We need the side member of a small vehicle's top frame, which carries a load deck. It runs lengthwise between two 25 mm square steel cross tubes whose facing sides are 615 mm apart, with its top flush with theirs. Measured from mid-length, two 25 mm square posts support it from below at 178 mm each way, and the deck is held down on it by M5 screws at 107 mm each way. With 100 kg placed 150 mm off centre, up to 775 N can come down at one screw. Use is indoors and dry, at 400 pieces a year.

A 615 mm length of 25 x 25 x 2 mm tube in S235 fills the gap and matches the cross tubes, so all the tops lie flush and the corners weld square.

The worst case is 775 N at a screw 71 mm from one post and 285 mm from the other. That bends the rail with 775 × 71 × 285 / 356 = 44 N·m. At the screw's hole the section modulus is about 990 mm³, so the stress is 45 MPa, well under the 235 MPa yield.

A 2 mm wall is too thin for a useful M5 thread. The top wall therefore has two 7 mm holes for blind rivet nuts. They are drilled through a template after the frame is welded, because welding would otherwise pull them out of line with the deck.

The cross tubes close the rail's ends while the top wall is still whole, and without a vent the heated air inside can blow out through the last weld. A 3.5 mm hole through one side wall at mid-length, drilled before the rail is welded in, lets it escape. It lies at mid-height, where it takes next to nothing from the bending strength.

The model, in build123d:

```python
"""Long rail."""

from build123d import *

BEARER_YS = (-320, -107, 107, 320)
TUBE = 25
TUBE_WALL = 2
TUBE_R = 3
VENT = 3.5
CASTER_Y = 320
RIVET_HOLE = 7


def facing(y, z, lean):
    """A face that looks forward and leans back: its y runs up the face, its z points out."""
    return Location((0, y, z), (90 - lean, 0, 0))


OUT = facing(0, 0, 0)


def tube_section(w=TUBE, h=TUBE, wall=TUBE_WALL, r=TUBE_R):
    with BuildSketch() as section:
        RectangleRounded(w, h, r)
        RectangleRounded(w - 2 * wall, h - 2 * wall, r - wall, mode=Mode.SUBTRACT)
    return section.sketch


length = 2 * CASTER_Y - TUBE
rivets = BEARER_YS[1:3]
vent = True  # lets heated air out while the rail is welded in

with BuildPart() as tube:
    extrude(Plane.YZ * tube_section(), length / 2, both=True)
    for x in rivets:
        with Locations((x, 0, TUBE / 2)):
            Hole(RIVET_HOLE / 2, TUBE / 2)
    if vent:
        with Locations(Pos(0, -TUBE / 2) * OUT):
            Hole(VENT / 2, TUBE / 2)

result = tube.part
```
